At 33,000 rpm this piece joins a small motor's shaft, magnet ring and propeller. Heights are from the motor's mounting face.

- Shaft: a ground 2 mm land above a 2.06 mm knurl. A flange on the shaft stops the piece's underside at 9.5.
- Propeller: its hub, 9.5 mm across underneath, seats at 12.1. Two M2 screws, 5 mm apart across the axis, reach 2.5 mm below the seat and carry 20 mN m at peak.
- Steel ring: 13 mm bore, 14 mm outside, top face at 8.4, bonded on.
- Twelve magnets, 2.6 mm wide and 0.8 thick, stand inside the ring with their tops at 7.6. They must be evenly spaced.
- The stator is 11 mm across; its coils reach up to 8.35 and need cooling air.

It must run true and add little weight. 40,000 are needed each year.

Running true decides the process: the bore, the ring's seat and the propeller's seat are all turned about one axis. The magnets' flux returns through the steel ring, so the cap can be light 6061-T6.

The bore is reamed to 2 mm H7. The shaft's land centres the cap and its knurl grips. The web is 2.6 mm thick, so the propeller screws stop 0.1 mm inside it. At peak each screw passes 20 / (2 × 2.5) = 4 N. Only 0.5 mm of metal is left between the bore and each screw hole.

A spigot of 12.97 mm enters the ring with room for glue. Below it twelve fingers, 1 mm long, leave gaps of 2.65 mm that space the magnets without a jig. Their inner faces clear the stator by 0.4 mm.

Four 2 mm vents lie over the coils, and the rim slopes up to the propeller's seat. The propeller's hub covers the inner half of each vent, which leaves about 1.5 mm² open, 6 mm² in all. Whether that cools the coils at full throttle is still to be measured.

CAD program (OpenSCAD, mm):

```openscad
// Bell cap.

$fn = 96;
eps = 0.01;

M2 = 2;
BELL_D = 14;
SEAM_Z = 8.4;
SEAT_Z = 12.1;
CAP_CROWN = [[BELL_D / 2, 10.6], [6.2, 11.5], [4.4, SEAT_Z]];
VENT_D = 2;
VENT_R = 4.7;
VENTS = 4;
RING_BORE = 13;
SPIGOT_L = 0.8;
CAP_BORE = 11.8;
CAP_FLOOR = 9.5;
SPIGOT_PLAY = 0.03;
POLES = 12;
MAGNET_W = 2.6;
MAGNET_T = 0.8;
MAGNET_TOP = SEAM_Z - SPIGOT_L;
COMB_L = 1;
COMB_GAP = MAGNET_W + 0.05;  // fingers on the cap space the magnets
COLLAR_D = 2;
LEAD_IN = 0.15;
T_MOUNT = 5;

spigot = (RING_BORE - SPIGOT_PLAY) / 2;
low = MAGNET_TOP - COMB_L;
c = LEAD_IN;
section = concat(
    [
        [COLLAR_D / 2 + c, CAP_FLOOR],
        [CAP_BORE / 2, CAP_FLOOR],
        [CAP_BORE / 2, low],
        [spigot - c, low],
        [spigot, low + c],
        [spigot, SEAM_Z],
        [BELL_D / 2, SEAM_Z]
    ],
    CAP_CROWN,
    [
        [COLLAR_D / 2, SEAT_Z],
        [COLLAR_D / 2, CAP_FLOOR + c]
    ]
);

module polar(r, n, start = 0) {
    for (i = [0 : n - 1])
        rotate([0, 0, start + i * 360 / n])
            translate([r, 0, 0])
                children();
}

module floor_hole(d) {
    translate([0, 0, CAP_FLOOR - eps])
        cylinder(d = d, h = SEAT_Z - CAP_FLOOR + 2 * eps);
}

module cap() {
    difference() {
        rotate_extrude()
            polygon(section);
        polar(spigot, POLES)
            translate([-2 * MAGNET_T, -COMB_GAP / 2, low - eps])
                cube([4 * MAGNET_T, COMB_GAP, COMB_L + eps]);
        polar(VENT_R, VENTS, 45)
            floor_hole(VENT_D);
        polar(T_MOUNT / 2, 2)
            floor_hole(M2);
    }
}

cap();
```
